Design the fixed outer body of a small voice coil motor, which returns the magnet's flux and bolts the motor to a frame; 800 are needed a year. Measured up from the base, a ring magnet 41 mm across is bonded on the axis with its foot at 6 mm, and a coil assembly of 51.5 mm diameter moves round it, its lowest edge coming down to 7.7 mm and its winding's top to 36.4 mm, with 0.5 mm of running clearance wanted at the side and nearly 1 mm below for a rubber stop to squeeze. Two leads cross over the body with their undersides 37 mm above the base at 30 mm from the axis, the frame holds it with four M4 screws on a 25 mm circle, 5 ±0.3 mm deep, round a 6 mm hole, and it carries 1.4 mWb and a 100 N axial force in dry air.

Flux settles the material: S235 steel, turned from bar and nickel plated against rust. At 800 a year a forming die would not pay.

The bore is 52.5 mm, which leaves 0.5 mm beside the coil. With a 60 mm outside diameter the wall is 3.75 mm thick and has 663 mm² of section, so 1.4 mWb runs it at about 2.1 T. That is close to saturation, accepted to save mass. The height of 36.5 mm covers the winding and stays under the leads.

The floor lies at 6.8 mm, 0.9 mm below the coil's lowest edge. A seat of 41.2 mm diameter, 0.8 mm deep, locates the magnet with 0.2 mm of play for adhesive. Wall, bore and seat are turned in one chucking, so they share an axis.

The M4 threads run right through the 6 mm under the magnet. The longest screw stops 0.7 mm short of it. Both ends of each thread are countersunk, so no burr lifts the magnet.

CAD program (CadQuery, mm):

```python
"""Pot. Flux return and fixed mounting face."""

import cadquery as cq

CENTRE_D, CENTRE_CHAMFER = 6, 0.5
BOLT_CIRCLE, BOLTS = 25, 4
THREAD_D = 4
THREAD_SINK = 4.4
EDGE = 0.3  # usual edge break and lead-in
CORNER_R = 0.4  # turned inside corners
POT_D, POT_BORE, POT_H, POT_CHAMFER = 60, 52.5, 36.5, 0.5
FLOOR_Z, FLOOR_R = 6.8, 0.8  # floor and its corner
SEAT_Z = 6  # the magnet's seat in the floor; the base's threads run right through to it
GLUE_PLAY = 0.2  # on the diameter of a bonded pilot; 0.1 is left at the limits of magnet, turning and nickel
MAGNET_D = 41
SEAT_D = MAGNET_D + GLUE_PLAY


def circles(part, d, z):
    """The round edges of diameter d at height z."""
    return part.edges("%CIRCLE").filter(lambda e: abs(2 * e.radius() - d) < 1e-4 and abs(e.Center().z - z) < 1e-4)


pot = (
    cq.Workplane("XY")
    .circle(POT_D / 2)
    .extrude(POT_H)
    .faces(">Z")
    .workplane()
    .hole(POT_BORE, POT_H - FLOOR_Z)
    .faces(">Z")
    .workplane()
    .hole(SEAT_D, POT_H - SEAT_Z)
    .faces(">Z")
    .workplane()
    .hole(CENTRE_D)
)
pot = circles(pot, POT_D, 0).add(circles(pot, POT_D, POT_H)).chamfer(POT_CHAMFER)
pot = circles(pot, POT_BORE, POT_H).add(circles(pot, SEAT_D, FLOOR_Z)).chamfer(EDGE)
pot = circles(pot, CENTRE_D, 0).chamfer(CENTRE_CHAMFER)
pot = circles(pot, POT_BORE, FLOOR_Z).fillet(FLOOR_R)
pot = circles(pot, SEAT_D, SEAT_Z).fillet(CORNER_R)

# M4 holes through the base, countersunk on both sides so that no burr lies under the magnet
for side in (cq.Workplane("XY").workplane(invert=True), cq.Workplane("XY", origin=(0, 0, SEAT_Z))):
    pot = (
        pot.copyWorkplane(side)
        .polarArray(BOLT_CIRCLE / 2, 0, 360, BOLTS)
        .cskHole(THREAD_D, THREAD_SINK, 90, SEAT_Z)
    )

result = pot
```
